A glass vacuum capacitor is pumped through one tube, which is then closed for good and stays inside the end terminal; 5,000 are needed a year. The tube starts on a glass wall, the datum, over a 4 mm port, and runs outward through a stem that ends at 28.5 mm; the terminal's end wall lies at 47.9 mm, and three leads leave a free core 10 mm across. A 3 mm centring pin passes through before pumping, the glass is baked at 400 °C while pumped to 0.000001 mbar, and a flame must reach the place of closure from outside the stem with the leads folded aside.

The closure has to lie beyond the stem, where a flame can reach it, yet stop short of the terminal's end. A closed length of 40 mm puts the tip 11.5 mm outside the stem and 7.9 mm from the end wall.

Borosilicate 3.3 tube fuses to the glass wall and softens cleanly for sealing. At 6 mm outside with a 1 mm wall, its 4 mm bore continues the port without a step and passes the 3 mm pin. It also leaves 2 mm to the leads all round.

After pumping, the tube is drawn down in the flame. It narrows over the last 8 mm to a small rounded tip with 2 mm of glass on the axis. A gradual taper avoids a sudden change of thickness next to the seal, which is the last glass to be melted.

The model, in CadQuery:

```python
"""Exhaust tube. As melted shut after pumping."""

import cadquery as cq

EXHAUST_D, EXHAUST_T, EXHAUST_L, TIP_L, TIP_R = 6, 1, 40, 7, 0.8
EXHAUST_LINE = [(0, 0), (EXHAUST_D / 2, 0), (EXHAUST_D / 2, EXHAUST_L - TIP_L, TIP_L), (TIP_R, EXHAUST_L, TIP_R), (0, EXHAUST_L)]
EXHAUST_BORE = [(0, -1), (EXHAUST_D / 2 - EXHAUST_T, -1),
                (EXHAUST_D / 2 - EXHAUST_T, EXHAUST_L - TIP_L, TIP_L - EXHAUST_T), (0, EXHAUST_L - 2 * EXHAUST_T)]


def profile(corners):
    """Sketch for a revolve: all that the corners enclose."""
    points = [c[:2] for c in corners]
    sketch = cq.Sketch().polygon(points + points[:1])
    for c in corners:
        if len(c) > 2:
            corner = cq.selectors.NearestToPointSelector((c[0], c[1], 0))
            sketch = sketch.reset().vertices(corner).fillet(c[2])
    return sketch.reset()


tube = cq.Workplane("XZ").placeSketch(profile(EXHAUST_LINE)).revolve(360, (0, 0, 0), (0, 1, 0))
bore = cq.Workplane("XZ").placeSketch(profile(EXHAUST_BORE)).revolve(360, (0, 0, 0), (0, 1, 0))

result = tube.cut(bore)
```
